A rubber wiper sits on each end of a slide's carriage and sweeps the ball tracks. Behind it we need a stiff backing that presses it evenly. Two per slide, 3,000 a year.

Coordinates: y from the centreline, z from the slide's mounting face. The wiper is 1 mm thick, reaches from z 8 to 19.8, and is y ±16 wide. Beyond y ±15.5 its lips flare forward beside the backing and must stay free. Two collars, 0.8 mm high and 3.8 mm across, stand through the rubber at y ±12.5, z 17, each with a passage for an M2 screw.

The backing travels in a channel with its floor at z 7.5 and steel tracks at y ±16.3. Fixed lugs pass over it with a 12 mm radius round the screw's axis, y 0, z 27.5, and flanks that rise from it at 38 degrees. Nothing may stick out in front, screw heads included. Expect grease and fine dust.

The collars set the squeeze: the plate lands on them at 0.8 mm and presses the 1 mm rubber by a fifth. All it needs is to be flat, stiff and rustproof, so it is laser-cut from 304 sheet, countersunk at its two holes under a drill press, and tumbled to take off the burrs.

The sheet is 1.21 mm thick. An M2 countersunk head needs a cone 1.04 mm deep, so the heads finish flush with 0.17 mm of straight hole left.

The outline is 30.8 mm wide, which keeps its edges 0.1 mm inside the start of the lips and 0.9 mm from the tracks. It follows the rubber from z 8 to 19.8, with 0.5 mm over the channel's floor. A 13.4 mm radius is cut out round the screw's axis and clears the lugs by 1.4 mm at the middle and 0.8 mm at its upper corners. The plate is still 6.1 mm high at its middle.

The model, in CadQuery:

```python
"""Wiper plate. X is the brief's y and Y its z; Z = 0 is the face that lands on the collars, and +Z looks forward."""

import cadquery as cq

AXIS_Z = 27.5
CLEAR = {2: 2.4, 2.5: 2.9, 3: 3.4, 4: 4.5}
SUNK_HEAD = 2.24  # ISO 10642: head over thread diameter
BALL_Y = 15.5
BODY_Z = 8
RUNNER_TOP = 19.8
CRADLE_R = 13.4
CAP_SCREWS = [(-12.5, 17), (12.5, 17)]
BACKING_T = 1.21

# a rectangle, cut out round the screw's axis to clear the lugs
result = (
    cq.Workplane("XY")
    .center(0, (BODY_Z + RUNNER_TOP) / 2)
    .rect(2 * BALL_Y - 0.2, RUNNER_TOP - BODY_Z)
    .extrude(BACKING_T)
    .edges("|Z")
    .fillet(0.8)
    .faces(">Z")
    .workplane(origin=(0, 0, 0))
    .moveTo(0, AXIS_Z)
    .circle(CRADLE_R)
    .cutThruAll()
    .pushPoints(CAP_SCREWS)
    .cskHole(CLEAR[2], SUNK_HEAD * 2, 90)
)
```
